- Ties the two posts of a garden gate together at ground level, sets their spacing and ends the driving when it lies on the soil.
- Posts: round, 32 mm, upright, at 828 mm centres. They run on 310 mm below its underside. Their feet are 49 mm wide, their tops plain.
- The installer drives the gate in by hammering this piece outside each post, by turns.
- Load: the hinge post passes 95 Nm into it, in the plane of the gate. Assume that the soil takes none of this.
- People and wheelbarrows cross it.
- The gate's pack is at most 1,050 mm wide.
- It lies on wet soil for ten years.
- 10,000 a year.

The posts should pass right through, so that each can be welded at two levels. That asks for a hollow section wider than the post and as low as possible, since it is a threshold. I take 40 x 30 x 2 mm rectangular tube in S235, laid flat. A 32.5 mm hole stays within the flat of the 40 mm face, and the piece slides down over the plain post tops.

The holes are at 828.5 mm, because the welding jig draws each post against the inner side of its hole. Beside a hole about 690 mm³ of section modulus is left, so 95 Nm gives 138 MPa.

A length of 936 mm leaves 38 mm outside each post for the hammer and fits the pack. The ends stay open, and two 6 mm holes in the underside let water out. Bare, the 2 mm wall would rust from both sides for ten years, so the tube is of galvanised strip, whose zinc also guards the bore, and the frame is powder coated after welding. Sawing and one drilling jig make it.

The model, in FreeCAD:

```python
"""Crossbar."""

import FreeCAD as App
import Part
from FreeCAD import Vector

POST_D = 32
POST_PITCH = 828
DRAIN_D = 6
CROSSBAR_L = 936
CROSSBAR_H = 30
CROSSBAR_W, CROSSBAR_WALL, CROSSBAR_R, CROSSBAR_HOLE = 40, 2, 3, 32.5
WEEP_PITCH = 500  # two drain holes under the crossbar
HOLE_PITCH = POST_PITCH + CROSSBAR_HOLE - POST_D  # the jig draws each post against the inner side of its hole


def rounded_bar(length, width, height, radius):
    """Bar along X, centred on the origin, with its four long edges rounded."""
    bar = Part.makeBox(length, width, height, Vector(-length / 2, -width / 2, -height / 2))
    long_edges = [e for e in bar.Edges if abs(e.tangentAt(e.FirstParameter).x) > 0.99]
    return bar.makeFillet(radius, long_edges)


bore = rounded_bar(
    CROSSBAR_L,
    CROSSBAR_W - 2 * CROSSBAR_WALL,
    CROSSBAR_H - 2 * CROSSBAR_WALL,
    CROSSBAR_R - CROSSBAR_WALL,
)
post_holes = [
    Part.makeCylinder(CROSSBAR_HOLE / 2, 2 * CROSSBAR_H, Vector(x, 0, -CROSSBAR_H))
    for x in (-HOLE_PITCH / 2, HOLE_PITCH / 2)
]
weep_holes = [
    Part.makeCylinder(DRAIN_D / 2, CROSSBAR_H, Vector(x, 0, -CROSSBAR_H))
    for x in (-WEEP_PITCH / 2, WEEP_PITCH / 2)
]

crossbar = rounded_bar(CROSSBAR_L, CROSSBAR_W, CROSSBAR_H, CROSSBAR_R)
crossbar = crossbar.cut(bore).cut(post_holes).cut(weep_holes)

result = crossbar.removeSplitter()
Part.show(result)
```
